On each side of an artificial knee's shin, a pivot pin sits in a metal ring. The ring's open end needs a closure that keeps out dirt and fluff and lets a technician reach the pin.

From the ring's outer face inward:
- a lip with a 10.2 mm bore, 0.9 mm thick;
- behind it a recess 11 mm across;
- the end of the pin, 2.1 mm down, which must stay free.

Further needs:
- goes in by thumb, and comes out with a small screwdriver, without harm to the ring;
- trouser cloth slides over it, so no edge may catch;
- no load but a finger's push; sweat, -10 to 40 °C;
- 6,000 a year.

A closure that snaps behind a lip and comes out again must give way itself, so it is moulded in TPU.

A barb 10.94 mm across passes the 10.2 mm lip, squeezed by 0.37 mm a side, and opens in the 11 mm recess. Its inner edge slopes, so a thumb can push it in; the face that holds is square, and lies 0.1 mm behind the lip, so that the barb opens even if the lip is a little thick. The mould parts at the underside of the cap's head and is gated at the cap's back, out of sight; the soft barb is pulled out of it.

The body fills the lip's bore with 0.02 mm of play a side, which leaves dirt hardly any gap. Its back ends 0.3 mm short of the pin. With only the pin to stop it inward, a finger could push the cap these 0.3 mm down onto the pin's end. So it has a head 13 mm across, which reaches 1.4 mm over the lip's bore and rests on the ring's face (flat out to 15 mm). A finger's 20 N then bows the middle by less than 0.2 mm (a disc 10.2 mm across and 3.3 mm thick, of TPU with a modulus of 25 MPa), and the pin stays free. The head is 1.5 mm high, and its edge is rounded to 0.9 mm, so cloth slides over it.

In a notch cut down from above, with an upright wall and the barb for a floor, the screwdriver's tip would find nothing to lift. So the notch lies in the head's underside, 3 mm wide and 0.5 mm high. The tip goes in 1.3 mm deep along the ring's face, and has 1 mm of TPU over its end to lift by; toward the head's rounded edge this thins to 0.1 mm.

CAD program (build123d, mm):

```python
"""Pivot cap. z points outward from the middle of the shin; the ring's outer face lies at RING_TOP."""

import math
from build123d import *

RING_TOP = 27.3
PIN_TOP = 25.2
HEAD = (13, 1.5, 0.9)  # it rests on the ring's face: width, height, radius of its edge
PRY_NOTCH = (3, 5.2, 0.5)  # in the head's underside: width, from the middle, height
RING_LIP, RING_ROOM = (10.2, 26.4), 11  # the cap's barb snaps behind the lip: its bore and underside


def outline(points, plane=Plane.XZ):
    """A closed sketch through the points; a third number is the radius of the arc that leads to its point, positive if it turns left."""
    with BuildSketch(plane) as sketch:
        with BuildLine():
            for a, b in zip(points, [*points[1:], points[0]]):
                if len(b) > 2:
                    RadiusArc(a[:2], b[:2], -b[2])
                elif math.dist(a[:2], b) > 1e-6:
                    Line(a[:2], b)
        make_face()
    return sketch.sketch


# The barb has 0.1 mm of play behind the lip, so that it surely snaps in
r, barb, lip, low = RING_LIP[0] / 2 - 0.02, RING_ROOM / 2 - 0.03, RING_LIP[1] - 0.1, PIN_TOP + 0.3
head, top, edge = HEAD[0] / 2, RING_TOP + HEAD[1], HEAD[2]
with BuildPart() as cap:
    revolve(outline([(0, low), (r - 0.2, low), (barb, lip - 0.2), (barb, lip), (r, lip), (r, RING_TOP), (head, RING_TOP), (head, top - edge),
                     (head - edge, top, edge), (0, top)]), Axis.Z)
    with Locations((0, -PRY_NOTCH[1], RING_TOP)):
        Box(PRY_NOTCH[0], r, 2 * PRY_NOTCH[2], align=(Align.CENTER, Align.MAX, Align.CENTER), mode=Mode.SUBTRACT)

result = cap.part
```
